A display shelf in a claw crane needs a partition, so that toys on one side don't slide into the other. The shelf is bent from 4 mm clear acrylic: a floor, and a front lip whose top is 80 mm above the floor's underside. From the lip's outer face, the floor reaches 76 mm back, and a glass pane stands 4.5 mm behind that. The inside of the shelf's bend has a radius of 4 mm. A toy of up to 250 g may lean on the partition. It is seen from the front and should not hide the toys. The yearly need is 400.

To stay out of sight the partition is clear acrylic like its shelf, 4 mm thick and laser cut as a flat panel. Being of one material, the two can be joined with solvent cement, with no screws or brackets in view.

It measures 72 x 76 mm and fills the shelf from the lip's inner face to the rear edge, and from the floor to the top of the lip. Both the lower and the front edge are cemented. The corner between them is rounded to 5 mm, so it clears the shelf's 4 mm bend and both edges seat fully. The free upper corner at the back has a 10 mm radius.

A 250 g toy pushing at the top gives about 2.5 x 76 / (72 x 4² / 6) = 1 MPa at the foot, even without the help of the front joint.

CAD program (build123d, mm):

```python
"""Shelf divider."""

from build123d import *

ACRYLIC = 4
TOY_SHELF_Y = (612, 688)
TOY_SHELF_LIP = 80


def X(x):
    """Sketch plane (y, z) that extrudes toward +x."""
    return Plane.YZ.offset(x)


def outline(points):
    """A face through corners (u, v) or (u, v, radius)."""
    if sum(a[0] * b[1] - a[1] * b[0] for a, b in zip(points, points[1:] + points[:1])) < 0:
        points = points[::-1]
    with BuildSketch(mode=Mode.PRIVATE) as sketch:
        Polygon(*[p[:2] for p in points], align=None)
        for u, v, *radius in points:
            if radius and radius[0]:
                fillet(sketch.vertices().sort_by_distance((u, v, 0))[0], radius[0])
    return sketch.sketch


depth = TOY_SHELF_Y[1] - TOY_SHELF_Y[0]
with BuildPart() as divider:
    extrude(X(-ACRYLIC / 2) * outline([(ACRYLIC, ACRYLIC, ACRYLIC + 1), (depth, ACRYLIC), (depth, TOY_SHELF_LIP, 10), (ACRYLIC, TOY_SHELF_LIP)]), ACRYLIC)

result = divider.part
```
